A frameless motor needs a body that joins it to a gear case and carries a brake behind it. All distances run back from the gear case's face.

- Gear case: recess 90 across and 2 deep, four M5 threads on a 104 circle.
- Stator: 85 across, 13 long, from 9 to 22. Its windings are 80.6 across and stand out 5.5 at each end. Air gap to the rotor 0.6.
- Rotor shaft: its rear bearing, 28 x 8, sits from 44 to 52, and arrives already pressed on the shaft.
- Brake: flat flange at 54, three M4 screws on a 66 circle, 2 N m.
- Three motor leads and the sensor leads must get out between stator and bearing.

Peak torque 3.9 N m. The motor's heat has to leave through this part. We need 120 a year.

With an air gap of 0.6, stator and bearing must share one axis with the gear case. A turned cup does that: pilot, stator bore and bearing seat are cut in one chucking. 6061-T6 is light and leads the heat out.

The stator slides into a bore of 85.05 against a shoulder, whose 82.5 bore clears the windings. It is bonded. Peak torque is 3.9 / 0.0425 = 92 N on 3,470 mm² of glue, under 0.03 MPa.

The bearing comes in on its shaft, so pressing its outer ring would load the balls. Its seat is 0.02 larger instead, for retaining compound.

The floor is 10 thick: 8 for the bearing, 2 as its stop, and the full depth for the brake's M4 threads. The wall is 4 round the stator. A flange 114 across and 6 thick takes four M5 screws, and an 8 mm hole in the wall, 39 from the gear case, lets the leads out.

The part in FreeCAD (millimetres):

```python
"""Motor housing, about the motor's axis z. The gear case's face lies at z = 128, and distances back from it run toward smaller z."""

import math
import FreeCAD as App
import Part
from FreeCAD import Vector

LEFT = Vector(1, 0, 0)
UP = Vector(0, 0, 1)
DOWN = Vector(0, 0, -1)
CLEARANCE = {3: 3.4, 4: 4.5, 5: 5.5, 6: 6.6, 8: 9, 10: 11}
BEARING = {"6001": (12, 17.1, 28, 8)}  # bore, inner ring, outside, width
LEAD_IN = 0.5
SLIP = 0.03
MOTOR_SEAT = BEARING["6001"][2]  # H7
BOND = 0.02  # play where retaining compound fixes a ring that couldn't be pressed but through its balls
MOTOR_OD = 85  # stator's outer diameter
MOTOR_STACK = 13  # length of the lamination stack
BRAKE_PCD = 66  # circle of the three mounting screws
CASE_Z = 128
MOTOR_Z, MOTOR_FLOOR, MOTOR_D, MOTOR_PILOT, MOTOR_FLANGE, MOTOR_SCREW_R, MOTOR_LEAD_Z = 74, 84, 93, 90, (114, 122), 52, 89
STATOR_Z, BRAKE_SCREW_R = (106, 106 + MOTOR_STACK), BRAKE_PCD / 2
MOTOR_BEARING_Z = (MOTOR_FLOOR - 8, 130)


def polar(radius, angle):
    return radius * math.cos(math.radians(angle)), radius * math.sin(math.radians(angle))


def ring(radius, count, z, first=0):
    return [Vector(*polar(radius, first + 360 * k / count), z) for k in range(count)]


def hole(places, d, depth, way=UP):
    """Cylinders to cut from a face whose outward direction is way."""
    return [Part.makeCylinder(d / 2, depth, place, way * -1) for place in places]


def stepped(start, *steps, bore=False):
    """(radius, z) along a turned face, from (diameter, end) steps; each outer corner gets a lead-in."""
    corners = [point for (d, end), (_, begin) in zip(steps, [(0, start), *steps]) for point in ((d / 2, begin), (d / 2, end))]
    out, points = -1 if bore else 1, []
    for k, (r, z) in enumerate(corners):
        beside = k + 1 if k % 2 else k - 1
        drop = out * (r - corners[beside][0]) if 0 <= beside < len(corners) else 9
        lead_in = min(LEAD_IN, abs(z - corners[k ^ 1][1]) / 3) if drop >= 1.5 else 0.3 if drop > 1 else 0
        pair = [(r - out * lead_in, z), (r, z + (-lead_in if k % 2 else lead_in))] if lead_in else [(r, z)]
        points += pair[::-1] if k % 2 else pair
    return points


def half_section(outside, inside):
    points = [Vector(r, 0, z) for r, z in [*outside, *inside[::-1]]]
    return Part.Face(Part.makePolygon(points + points[:1]))


MOTOR_SCREWS = ring(MOTOR_SCREW_R, 4, MOTOR_FLANGE[1], 45)
MOTOR_HOUSING = (stepped(MOTOR_Z, (MOTOR_D, MOTOR_FLANGE[1]), (MOTOR_FLANGE[0], CASE_Z), (MOTOR_PILOT - SLIP, CASE_Z + 1.8)),
                 stepped(MOTOR_Z, (24, MOTOR_BEARING_Z[0]), (MOTOR_SEAT + BOND, MOTOR_FLOOR), (82.5, STATOR_Z[0]), (MOTOR_OD + 0.05, CASE_Z + 1.8), bore=True))

housing = half_section(*MOTOR_HOUSING).revolve(Vector(0, 0, 0), UP, 360)
holes = hole(MOTOR_SCREWS, CLEARANCE[5], CASE_Z - MOTOR_FLANGE[1], DOWN)
holes += hole(ring(BRAKE_SCREW_R, 3, MOTOR_Z), 4, MOTOR_FLOOR - MOTOR_Z, DOWN)
holes += hole([Vector(MOTOR_D / 2, 0, MOTOR_LEAD_Z)], 8, 8, LEFT)
housing = housing.cut(holes)

result = housing
Part.show(result)
```
